The rear eye of a cutter's actuator hangs too low to be pinned directly to the plate above it. Bridge the difference. One per machine, ten a year.

Datum: the pin's vertical axis, and the plate's underside at z = 0.
- The plate is 6 mm thick. It has an 8 mm pin hole, and M6 threads 21 mm to the left and right of it.
- The actuator's eye is 20 mm high, with its middle at z = -24. The actuator's housing begins 14 mm behind the pin and reaches up to z = -2.
- Two 12 mm posts stand beside the eye at those 21 mm. They carry a lower plate that holds the pin's other end, and their M6 screws run up into the threads.
- The plate ends 16 mm behind the pin. A bracket wall stands 32 mm ahead, and screw heads begin 40 mm to each side.
- Load: 1,000 N fore and aft, half of it at the pin's upper end.
- Outdoors, dusty.

The eye's top is at z = -14, so a block 14 mm thick closes the gap exactly, and the eye turns between it and the lower plate.

Block and plate guide the pin together over 20 mm, right down to the eye. Without the block the pin would cross 14 mm of air and bend. Taking the whole upper 500 N on the block gives 500 / (8 x 14) = 4.5 MPa, so 6061 is ample, and it does not rust.

It is a piece sawn from flat bar, 30 x 58 mm. The 58 mm leave 4.7 mm of metal outside the two 6.6 mm screw holes and stay clear of the screw heads. The block sits 3 mm forward of the pin: its rear face is then 12 mm behind the pin and clears the actuator's housing by 2 mm. Centred, it would run 1 mm into the housing.

The pin hole is reamed to 8.1 mm. The posts' screws clamp the block, so it needs none of its own.

The model, in FreeCAD:

```python
"""Anchor block. It brings the clamp plate down to the eye of the cutter's actuator."""

import FreeCAD as App
import Part
from FreeCAD import Vector

CLEAR = {3: 3.4, 4: 4.5, 5: 5.5, 6: 6.6, 8: 9, 10: 11, 12: 12.5}  # holes for screws
PIN_HOLE = 8.1  # reamed for 8 mm shoulder screws
CLEVIS_BOLT = 21
ANCHOR_BLOCK = (30, 58, 14)


def plus(a, b, times=1):
    return (a[0] + times * b[0], a[1] + times * b[1])


def clevis_holes(point, way):
    """The two posts' holes beside an actuator's pin."""
    return [plus(point, way, s * CLEVIS_BOLT) for s in (-1, 1)]


def hole(point, radius):
    return Part.makeCylinder(radius, height + 2, Vector(point[0], point[1], -height - 1))


length, width, height = ANCHOR_BLOCK
block = Part.makeBox(length, width, height, Vector(3 - length / 2, -width / 2, -height))
block = block.cut(hole((0, 0), PIN_HOLE / 2))
for point in clevis_holes((0, 0), (0, 1)):
    block = block.cut(hole(point, CLEAR[6] / 2))

result = block
Part.show(result)
```
